Job: the turning axle of a small track-support roller, 800 a year.

Distances are from its middle and the same on both sides. A 6004 bearing (bore 20 mm) sits from 28 to 40 mm, a seal sleeve of 20 mm bore from 40 to 50, and the hub of a roller disc, also 20 mm bore, from 50 to 58. Bearing ring, sleeve and disc must be clamped together so that they turn as one, and the disc must come off in the field with a spanner. Between the bearings the fixed housing has a 36 mm bore.

The roller carries about 0.2 kN and turns at up to 335 rpm. Seals keep most of the mud out.

The bearings set the diameter, since 0.2 kN hardly stresses a 20 mm shaft. What matters is the clamping.

I turn the axle from bright C45 bar with a 25 mm middle, 56 mm long. Its two shoulders stand 2.5 mm proud and locate the inner rings exactly 28 mm from the middle. The middle clears the housing's bore by 5.5 mm.

Each end has an M12 thread 24 mm deep, so that one bolt and a washer press disc, sleeve and ring against the shoulder. The axle is 114 mm long: it ends 1 mm inside each disc's outer face, so the washer bears on the disc and never on the axle. The 4 mm of steel round the thread is enough at this size. A 0.8 mm chamfer at each end helps the bearings on. No key is needed, as the disc transmits no drive.

CAD program (FreeCAD, mm):

```python
"""Roller axle."""

import math
import FreeCAD as App
import Part
from FreeCAD import Vector


def slope(angle):
    return math.tan(math.radians(angle))


B6004 = (20, 42, 12)
END_TAP, END_TAP_DEPTH, END_DRILL_DEPTH = 12, 24, 29  # the M12 hole in the end of an axle or shaft
ROLLER_WEB = 58
ROLLER_BEARING_AT = 28


def chamfered(points):
    """The outline with its chamfers cut."""
    out = []
    for before, p, after in zip(points[-1:] + points, points, points[1:] + points[:1]):
        if len(p) > 2:
            out += [tuple(p[i] + (q[i] - p[i]) * p[2] / math.dist(p[:2], q[:2]) for i in (0, 1)) for q in (before, after)]
        else:
            out.append(p)
    return out


def half_section(profile):
    corners = [Vector(x, 0, z) for x, z in chamfered(profile)]
    return Part.Face(Part.makePolygon(corners + corners[:1]))


def both_ends(half):
    """A profile that is the same at both ends, from its upper half."""
    return half + [(p[0], -p[1], *p[2:]) for p in reversed(half)]


def end_hole(z, way=1):
    """The tapped hole in a shaft's end at z, from the axis out to its mouth; way: where that end faces."""
    core = (END_TAP - 1.8) / 2
    return [(0, z - way * (END_DRILL_DEPTH + core * slope(20))), (core, z - way * END_DRILL_DEPTH), (core, z - way * END_TAP_DEPTH), (END_TAP / 2, z - way * END_TAP_DEPTH), (END_TAP / 2, z, 0.5)]


ROLLER_AXLE = both_ends(end_hole(ROLLER_WEB - 1) + [(B6004[0] / 2, ROLLER_WEB - 1, 0.8), (B6004[0] / 2, ROLLER_BEARING_AT), (12.5, ROLLER_BEARING_AT, 0.3)])

axle = half_section(ROLLER_AXLE).revolve(Vector(0, 0, 0), Vector(0, 0, 1), 360)

result = axle
Part.show(result)
```
